Background: a stainless bellows separates vacuum outside it from room air inside it. This part ends the bellows at the rear and seals it to the pump's frame.
- Bellows cuff: 86 mm outside, 0.5 thick, 3 long, 316L, to be joined gas-tight.
- Frame recess: 122 diameter, 3.05 deep, open to the rear. Its floor has a 108.5 bore and a groove with a 114 × 2 O-ring, which needs a flat, smooth face.
- A hub flange closes the recess from behind and must not touch the joint. The hub's body, 77 in diameter, passes through the middle.
- The bellows must go in without twist, whatever angle its front end has.
- Load: 1 bar from behind.
- The gas may be damp.
- 3,000 a year are needed.

A weld stays helium-tight for years, so the ring is turned from 316L like the bellows.

The cuff lies in the 86 mm bore. A thick ring would draw the heat away from a 0.5 mm cuff, so a groove 2.5 wide and 1.5 deep leaves a lip that is also 0.5 thick, and both edges melt alike. The lip ends 0.5 mm below the rear face, which keeps the bead off the hub.

The outside is 121.9 mm and perfectly round, with no key or screw holes, so the ring settles at any angle and the bellows stays untwisted. At 3 mm thick it sits just under flush in the recess. The part that overhangs the frame's floor is 11.25 mm wide. With 0.05 mm of play nothing clamps the rim, so the pressure on that part twists the whole ring, by 0.1 × 11.25²/2 × 47 = 297 N mm per radian, where 47 mm is the load's mean radius. If only the full 3 mm outside the groove resists, it sees about 6 × 297 / (3² × 46 × ln(61/46)) = 15 MPa, far below the 170 MPa at which 316L yields. The front face is left plain for the O-ring.

CAD program (CadQuery, mm):

```python
"""Bellows ring. The bellows' rear cuff lies in its bore and is welded to the lip. Its O-ring holds it at any angle, so that the bellows goes in untwisted."""

import cadquery as cq

CUFF_D = 86
LIP_T = 0.5
LIP_GROOVE = (2.5, 1.5)
RING_OD = 121.9
RING_T = 3

(wide, deep), lip = LIP_GROOVE, CUFF_D + 2 * LIP_T

result = (
    cq.Workplane("XY")
    .circle(RING_OD / 2)
    .circle(CUFF_D / 2)
    .extrude(RING_T)
    # groove around the lip
    .cut(
        cq.Workplane("XY", origin=(0, 0, RING_T - deep))
        .circle(lip / 2 + wide)
        .circle(lip / 2)
        .extrude(deep)
    )
    # the lip stands lower than the ring
    .cut(
        cq.Workplane("XY", origin=(0, 0, RING_T - LIP_T))
        .circle(lip / 2 + wide)
        .extrude(LIP_T)
    )
)
```
